The control box of a roasting machine hangs beside the hot meat and needs a shield against spitting fat, heat from above and knocks. It also holds the box. The box is 126 mm wide, 232 mm high and 55 mm deep, with its face leaned back by 15 degrees. From the centre of that face, an emergency stop sits 83 mm down and stands 25 mm proud, and a touchscreen fills the middle. Both must stay easy to see and reach. The box is open at the back, and is fixed from behind by four ST4.2 sheet screws at 84 x 212 mm, centred. Behind it stands a 32 mm square tube that carries everything, and two 5 mm cables come out of this tube through an 18 mm opening, 53 mm below centre. A rubber grommet lines their way into the box. Expect a hand hitting the stop with 100 N. 200 a year.

Holding and shielding meet in one folded part of 2 mm stainless 304. Its back plate, 174 mm wide and 260 mm high, is welded to the tube. The box screws onto it through four 4.6 mm holes, so the plate also covers the box's open back. An 18 mm hole takes the grommet with both cables. A hit on the stop goes straight through the box into this plate and the tube behind.

Side shields run forward and end 35 mm in front of the box's face, 10 mm further than the stop button, so a passing tray meets the shield first. They splay outward by 10 mm each, which leaves a hand more room at the front.

The roof reaches about 40 mm past the face, and a 14 mm lip at its front edge stiffens it. The lip ends 12 mm above the box's top, so it doesn't cover the screen. Around 22 mm of air stays free at each side and above the box, which helps to keep heat away. The shields' lower front corners are rounded for safe handling. The lip's two lower corners stand 4.5 mm further forward, and if square they could cut a hand that reaches for the screen, so they are rounded to 5 mm.

CAD program (FreeCAD, mm):

```python
"""Pendant hood."""

import math
import FreeCAD as App
import Part
from FreeCAD import Vector

RIGHT = Vector(1, 0, 0)
FRONT = Vector(0, -1, 0)
SIDES = (-1, 1)
WALL = 2
TAPPER_CLEAR = 4.6
CASE_Y = 55
CASE_Z = 116
PENDANT_HOOD = (87, 142, 92)
PENDANT_ENTRY_Z = -53
CASE_SCREWS = [(sx * 42, sz * 106) for sx in SIDES for sz in SIDES]


def outline(corners):
    """A flat face through corners (x, y, z); a fourth number rounds that corner."""
    points = [Vector(*c[:3]) for c in corners]
    turns = []
    for i, c in enumerate(corners):
        p = points[i]
        if len(c) > 3:
            u = (points[i - 1] - p).normalize()
            v = (points[(i + 1) % len(points)] - p).normalize()
            half = u.getAngle(v) / 2
            start = p + u * (c[3] / math.tan(half))
            middle = p + (u + v).normalize() * (c[3] / math.sin(half) - c[3])
            end = p + v * (c[3] / math.tan(half))
            turns.append((start, middle, end))
        else:
            turns.append((p,))
    edges = []
    for i, turn in enumerate(turns):
        edges.append(Part.LineSegment(turns[i - 1][-1], turn[0]).toShape())
        if len(turn) > 1:
            edges.append(Part.Arc(*turn).toShape())
    return Part.Face(Part.Wire(edges))


def flap(a, b, reach):
    """A flange on the edge a to b that reaches by the vector given."""
    a, b, reach = Vector(*a), Vector(*b), Vector(*reach)
    return [tuple(p) for p in (a, b, b + reach, a + reach)]


y, low, (x, top, deep) = CASE_Y + WALL, -CASE_Z - 2, PENDANT_HOOD
splay = 10
radius = 2 * WALL  # outside of the bends

# The flat faces stop short of their sharp corners by the setback of each bend
angle = math.degrees(math.atan2(deep, splay))
setback = radius * math.tan(math.radians(angle / 2))
flat_x = x - setback
flat_top = top - radius

back = outline([(-flat_x, y, low), (flat_x, y, low), (flat_x, y, flat_top), (-flat_x, y, flat_top)])
solids = [back.extrude(FRONT * WALL)]

# Shields
f = setback / math.hypot(splay, deep)
for s in SIDES:
    shield = outline([
        (s * (x + splay * f), y - deep * f, low - 36 * f),
        (s * (x + splay * f), y - deep * f, top - 3),
        (s * (x + splay), y - deep, top - 3),
        (s * (x + splay), y - deep, low - 18, 8),
        (s * (x + splay / 2), y - deep / 2, low - 18, 30),
    ])
    solids.append(shield.extrude(Vector(-s * deep, -splay, 0).normalize() * WALL))
    edge = outline(flap((s * flat_x, y, low), (s * flat_x, y, flat_top), (0, -WALL, 0)))
    solids.append(edge.revolve(Vector(s * flat_x, y - radius, 0), Vector(0, 0, -s), angle))

# Roof
front = y - deep - 4.5
taper = 12 * radius / (y - front)
roof_back, roof_front = x - 2 + taper, x + splay - taper
roof = outline([
    (-roof_back, y - radius, top),
    (roof_back, y - radius, top),
    (roof_front, front + radius, top),
    (-roof_front, front + radius, top),
])
solids.append(roof.extrude(Vector(0, 0, -WALL)))
edge = outline(flap((-flat_x, y, flat_top), (flat_x, y, flat_top), (0, -WALL, 0)))
solids.append(edge.revolve(Vector(0, y - radius, flat_top), RIGHT, 90))

# Lip
lip = outline([
    (x + splay, front, flat_top),
    (-x - splay, front, flat_top),
    (-x - splay, front, top - 14, 5),
    (x + splay, front, top - 14, 5),
])  # its lower corners are rounded for the hand
solids.append(lip.extrude(Vector(0, WALL, 0)))
edge = outline(flap((-roof_front, front + radius, top), (roof_front, front + radius, top), (0, 0, -WALL)))
solids.append(edge.revolve(Vector(0, front + radius, flat_top), RIGHT, 90))

hood = solids[0].fuse(solids[1:]).removeSplitter()

holes = [Part.makeCylinder(TAPPER_CLEAR / 2, WALL + 2, Vector(hx, y + 1, hz), FRONT) for hx, hz in CASE_SCREWS]
holes.append(Part.makeCylinder(18 / 2, WALL + 2, Vector(0, y + 1, PENDANT_ENTRY_Z), FRONT))

result = hood.cut(holes)
Part.show(result)
```
